This rotor's momentum keeps a one-wheeled robot upright. At 7,000 rpm it must store at least 0.08 N m s; the motor can reach 10,400 rpm unloaded.

It mounts on an outrunner motor that stands on a deck, which is the height datum. The motor's bell is 28 mm across with its top at 13 mm. A 3 mm shaft stands 5 mm above that, and four M2 threads, 3 mm deep, lie on a 12 mm circle.

Stay within 35 mm radius, where guards begin, and below 19 mm. Parts on the deck stand up to 3.5 mm tall. Two M2 screws beneath the deck, 21.4 mm from the axis, must be reachable by screwdriver with the rotor in place.

Tilting the running robot loads the mounting with 0.46 N m. Balance to G2.5 on its own motor; a 3 mm hole through the deck, 29 mm from the axis, gives access to the rotor's underside. We build 20 a year; keep it under 200 g.

Momentum within 35 mm radius and 200 g calls for dense material near the edge. I turn a 67 x 10 mm disc from stainless steel 303 and hollow it with a recess 48 mm across and 7.3 mm deep. It weighs about 171 g and has 1.25e-4 kg m² of inertia, so 733 rad/s gives 0.092 N m s. Aluminium would give a third of that.

The recess drops over the motor, which keeps the mass low on its bearings. The 2.7 mm web left above sits on the bell. The shaft centres it, and four M2 screws hold it down. A 0.3 mm relief round the bore keeps the seat's contact away from the shaft. Rim, recess, seat and bore are cut in one chucking, so they run true to each other.

Two opposed 4 mm holes let a screwdriver through without upsetting the balance. G2.5 allows about 0.6 g mm. Twelve M2 holes, 4 mm deep at 29 mm radius, take small set screws for trimming.

CAD program (CadQuery, mm):

```python
"""Flywheel. z = 0 is its underside, 5.7 mm above the deck; LOWER_Z, LOWER_TOP (the deck's top) and FLY_Z are heights above the ground."""

import cadquery as cq

BOARD_T = 1.6
LOWER_Z = 33.4
LOWER_TOP = LOWER_Z + BOARD_T
POST_ANGLES = (45, 135, 225, 315)
CLEAR = {1.6: 1.8, 2: 2.2, 3: 3.2}  # clearance holes, by thread
EAR_PITCH = 18.5
EAR_Y = -19.3
EAR_SPOTS = [(-EAR_PITCH / 2, EAR_Y), (EAR_PITCH / 2, EAR_Y)]
SPIN_L = 13
SPIN_SHAFT_D = 3
BELL_SCREW_R = 6
FLY_D, FLY_H, FLY_Z, FLY_EDGE = 67, 10, 40.7, 0.3
RECESS_D, RECESS_H, RECESS_R = 48, LOWER_TOP + SPIN_L - FLY_Z, 0.4
RELIEF_D, RELIEF_H = 7.5, 0.3  # inside the seat
FLY_DRIVER_HOLE = 4  # two opposed, through which a driver reaches the two screws beneath the deck
TRIM_HOLES = 12
TRIM_R = 29
TRIM_DEPTH = 4

FLY_DRIVER_SPOTS = [(side * EAR_SPOTS[0][0], side * EAR_Y) for side in (1, -1)]


def rims(*wanted):
    """A filter for the round edges about z with these (diameter, z)."""
    return lambda edge: edge.geomType() == "CIRCLE" and any(
        abs(2 * edge.radius() - d) < 1e-4 and abs(edge.Center().z - z) < 1e-4 for d, z in wanted)


bore_z = RECESS_H + RELIEF_H
flywheel = (
    cq.Workplane("XZ")
    .polyline([(SPIN_SHAFT_D / 2, bore_z), (RELIEF_D / 2, bore_z), (RELIEF_D / 2, RECESS_H), (RECESS_D / 2, RECESS_H), (RECESS_D / 2, 0),
               (FLY_D / 2, 0), (FLY_D / 2, FLY_H), (SPIN_SHAFT_D / 2, FLY_H)])
    .close()
    .revolve(360, (0, 0, 0), (0, 1, 0))
)
flywheel = flywheel.edges().filter(rims((RECESS_D, RECESS_H))).fillet(RECESS_R)
flywheel = (
    flywheel.edges()
    .filter(rims((FLY_D, 0), (FLY_D, FLY_H), (RECESS_D, 0), (SPIN_SHAFT_D, bore_z)))
    .chamfer(FLY_EDGE)
)

bell_holes = (
    cq.Workplane("XY")
    .polarArray(BELL_SCREW_R, POST_ANGLES[0], 360, len(POST_ANGLES))
    .circle(CLEAR[2] / 2)
    .extrude(FLY_H)
)
driver_holes = cq.Workplane("XY").pushPoints(FLY_DRIVER_SPOTS).circle(FLY_DRIVER_HOLE / 2).extrude(FLY_H)
trim_holes = cq.Workplane("XY").polarArray(TRIM_R, 0, 360, TRIM_HOLES).circle(2 / 2).extrude(TRIM_DEPTH)  # M2

result = flywheel.cut(bell_holes).cut(driver_holes).cut(trim_holes)
```
